A 915 MHz radio aerial with a 5 mm crossbar hangs low behind a small quadcopter, held near its middle by a pair of legs. Design the left one, 500 a year.

The origin is on the deck, at the axis of a post 5 mm across and 25 mm tall that is open at the top during assembly. The bar runs across the craft, 8.6 mm behind the axis and 8 mm below the deck's top. The deck's edge is 4.1 mm behind the axis. A second plate under it reaches 4.4 mm, down to 5 mm below the origin. The craft's rear arms cross the bar's line from 26 mm either side of the craft's middle, and their undersides are 7 mm below the deck's top. Each arm draws out lengthwise once its one screw is out.

The frame also stands on these legs when it is put down, at 76 g in all. In a crash the bar gets snagged and should pull free or bend away, not break its holder. No tools for fitting, please.

Something that is snagged, stood on and fitted without tools wants to be soft. The leg is TPU, injection moulded.

A collar 7.5 mm high has a 4.6 mm bore that stretches onto the 5 mm post, with a 0.4 mm lead-in at its foot. Friction alone holds it; about 100 N along the post is an estimate to be tested. The eye for the bar has the same 4.6 mm bore in a rim of 8.4 mm. It is a closed ring, so the leg goes on over the bar's end, before its collar goes onto the post. On its way down the post the bar can't pass the rear arms, so these must go in after it. The leg itself needs no tool, but if the rear arms are already in, their two screws need a key. A bar snagged from behind or below can't leave the ring; it bends the soft leg away.

Between them runs a curved blade 2.6 mm thick, on one side of the collar. It leaves the collar behind the deck's edge, 4.3 mm from the axis, and swings out to 6 mm where it passes the lower plate. The rounded rim of the eye is the foot that the frame stands on.

The eye lies 10.5 mm below the deck's top, because at the brief's 8 mm the bar does not clear the rear arms. Half a wave at 915 MHz is about 160 mm, so the bar has to pass under both, but at 8 mm its top is only 5.5 mm below the deck's top and runs 1.5 mm into them. At 10.5 mm there is a gap of 1 mm. That is 2.5 mm lower than the brief has the bar, which the lead engineer must agree to. The right leg's designer is asked to put its eye at the same height.

The part in CadQuery (millimetres):

```python
"""Left aerial leg."""

import math

import cadquery as cq

STANDOFF_D = 5
STRETCH = 0.4  # every bore that grips is so much under what it holds
COLLAR_D, COLLAR_BORE, COLLAR_LEAD = 7.6, STANDOFF_D - STRETCH, 0.4
AERIAL_BAR_D = 5
LEG_COLLAR_H = 7.5
LEG_T = 2.6
EYE_Y, EYE_Z, EYE_D, EYE_RIM_D = 8.6, -10.5, AERIAL_BAR_D - STRETCH, 8.4  # so low that the bar passes 1 under the rear arms
EYE_HEEL, EYE_TOE = -35, 150  # where the leg's edges leave the rim
LEG_KNEE_Y, LEG_BACK, LEG_THROAT, LEG_INSTEP_Y = 5.5, (14.1, -1), (5.9, -3.75), 4.3  # the throat runs smoothly into the rim
LEG_EDGE_R, LEG_BLEND = 0.9, 1.3


def collar_bore(high):
    """Stretches over a standoff, with a lead-in at its foot."""
    r = COLLAR_BORE / 2
    return (
        cq.Workplane("XZ")
        .polyline([(0, 0), (r + COLLAR_LEAD, 0), (r, COLLAR_LEAD), (r, high), (0, high)])
        .close()
        .revolve(360, (0, 0), (0, 1))
    )


heel, toe = (
    (
        EYE_Y + EYE_RIM_D / 2 * math.cos(math.radians(angle)),
        EYE_Z + EYE_RIM_D / 2 * math.sin(math.radians(angle)),
    )
    for angle in (EYE_HEEL, EYE_TOE)
)
heel_dir = math.radians(EYE_HEEL - 90)
knee, instep = (LEG_KNEE_Y, LEG_COLLAR_H), (LEG_INSTEP_Y, 0)
leg = (
    cq.Workplane("YZ", origin=(-COLLAR_D / 2, 0, 0))
    .moveTo(*instep)
    .lineTo(0, 0)
    .lineTo(0, LEG_COLLAR_H)
    .lineTo(*knee)
    .spline(
        [LEG_BACK, heel],
        tangents=[(1, 0), (math.cos(heel_dir), math.sin(heel_dir))],
        includeCurrent=True,
    )
    .threePointArc((EYE_Y, EYE_Z - EYE_RIM_D / 2), toe)
    .threePointArc(LEG_THROAT, instep)
    .close()
    .extrude(LEG_T)
    .faces(">X")
    .edges("not <Y")
    .fillet(LEG_EDGE_R)
)

# the collar, blended into the inner side of the leg
collar_r = COLLAR_D / 2
inner_x = LEG_T - collar_r
blend_x = inner_x + LEG_BLEND
blend_y = math.sqrt((collar_r + LEG_BLEND) ** 2 - blend_x**2)
on_collar = collar_r / (collar_r + LEG_BLEND)
collar = (
    cq.Workplane("XY")
    .moveTo(-collar_r, 0)
    .lineTo(-collar_r, LEG_KNEE_Y)
    .lineTo(inner_x, LEG_KNEE_Y)
    .lineTo(inner_x, blend_y)
    .tangentArcPoint((blend_x * on_collar, blend_y * on_collar), relative=False)
    .threePointArc((0, -collar_r), (-collar_r, 0))
    .close()
    .extrude(LEG_COLLAR_H)
)
leg = leg.union(collar).cut(collar_bore(LEG_COLLAR_H))

# the eye for the aerial bar
eye = cq.Workplane("YZ", origin=(-COLLAR_D / 2, EYE_Y, EYE_Z)).circle(EYE_D / 2).extrude(LEG_T)
leg = (
    leg.cut(eye)
    .edges("%CIRCLE")
    .edges(
        cq.selectors.BoxSelector(
            (-COLLAR_D, EYE_Y - 0.5, EYE_Z - 0.5), (COLLAR_D, EYE_Y + 0.5, EYE_Z + 0.5)
        )
    )
    .chamfer(COLLAR_LEAD)
)

result = leg
```
